We need the insulating body of a 35 kV bushing: it carries a 12.7 mm brass stem, wrapped to 25 mm with paper, from oil inside a transformer to the open air. Heights run from the underside of its shoulder, which seals on a flat gasket over an 82 mm hole. Split clamps with a 164 mm bore press on the shoulder 20 mm up; while being fitted they need everything wider than 134 mm kept above 77. Their stud tips stand at 46 and are earthed. A metal cap with a 57 mm recess presses a 32 mm gasket on the head. A washer 26 mm wide under the foot must not turn when the stem's nut is tightened. The bushing has to hold 200 kV impulse, with 320 mm of air and 810 mm of creepage, in rain. That makes 450 a year.

Rain, sun and 200 kV suit glazed porcelain. Turned from the clay it needs no mould, and only the sealing faces are ground after firing.

The head stands at 470, so the cap's skirt is about 420 mm above the stud tips, against the 320 needed. Thirteen sheds, alternately 197 and 174 mm across, bring the creepage to about 1,150 mm. The smaller ones keep water from bridging tip to tip, and each underside slopes by 12 degrees so that drops fall off. The first shed's edge is at 77.7, just clear of the clamps.

The shoulder is 160 mm across and 20 high. In the oil a 78 mm tail reaches down 165 mm, with five round grooves that lengthen its surface. The 44 mm bore leaves oil round the paper and narrows to 15 mm at the head, where it centres the stem. A slot 27 wide and 4 deep across the foot keys the washer. The 42 mm body wall is the price: it dries and fires slowly.

The part in CadQuery (millimetres):

```python
"""HV porcelain."""

from math import radians, tan
import cadquery as cq

EDGE = 0.5
SHOULDER_H = 20
SHOULDER_ROUND, SHED_TIP, SHED_ROUND, SHED_CROWN = 2, 6.5, 2.5, 10  # the top shed's crown rises at this angle
THROAT_D, THROAT_L, THROAT_CONE, TAIL_BEVEL, TAIL_GROOVE, TAIL_GROOVE_R, TAIL_GROOVE_PITCH = 15, 35, 15, 3, 5, 8, 24
TAIL_WASHER_W = 26
TAIL_WASHER_CORNER = 4
TAIL_KEY, KEY_PLAY = 4, 1  # the washer under the foot lies so deep in its slot, which is so much wider than the washer
HV = dict(
    body=128, shoulder=160, tail=78, tail_l=165, grooves=5, bore=44, neck=55, top=470,
    sheds=13, shed_from=85, shed_pitch=29.5, shed_d=(197, 174), shed_root=11, droop=12,
)


def tail_washer_width(kind):
    return min(kind["bore"] - TAIL_WASHER_CORNER, TAIL_WASHER_W)


kind = HV

body, shoulder, tail, bore, neck = (kind[size] / 2 for size in ("body", "shoulder", "tail", "bore", "neck"))
foot, top = -kind["tail_l"], kind["top"]
outline = [(bore, foot), (tail - TAIL_BEVEL, foot), (tail, foot + TAIL_BEVEL), (tail, 0), (shoulder, 0), (shoulder, SHOULDER_H), (body, SHOULDER_H)]
for k in range(kind["sheds"]):
    z, tip = kind["shed_from"] + k * kind["shed_pitch"], kind["shed_d"][k % 2] / 2
    drip = z - (tip - body) * tan(radians(kind["droop"]))
    outline += [(body, z), (tip, drip), (tip, drip + SHED_TIP), (body, z + kind["shed_root"])]
crown = outline[-1][1] + (body - neck) * tan(radians(SHED_CROWN))
outline += [(neck, crown), (neck, top), (THROAT_D / 2, top), (THROAT_D / 2, top - THROAT_L), (bore, top - THROAT_L - THROAT_CONE)]

# they lengthen the creepage in the oil
grooves = [(tail - TAIL_GROOVE + TAIL_GROOVE_R, foot + (k + 1) * TAIL_GROOVE_PITCH) for k in range(kind["grooves"])]

sketch = (
    cq.Sketch()
    .polygon(outline + outline[:1])
    .push(grooves)
    .circle(TAIL_GROOVE_R, mode="s")
    .reset()
    .vertices()
    .filter(lambda v: v.X > bore and (SHOULDER_H < v.Y < top or foot + 2 * TAIL_BEVEL < v.Y < 0))
    .fillet(SHED_ROUND)
    .reset()
    .vertices()
    .filter(lambda v: abs(v.Y - SHOULDER_H) < EDGE)
    .fillet(SHOULDER_ROUND)
    .reset()
)
part = cq.Workplane("XZ").placeSketch(sketch).revolve(360, (0, 0, 0), (0, 1, 0))

# the slot that keys the tail washer
slot = cq.Workplane("XY", origin=(0, 0, foot)).box(
    2 * kind["tail"], tail_washer_width(kind) + KEY_PLAY, TAIL_KEY, centered=(True, True, False)
)

result = part.cut(slot)
```
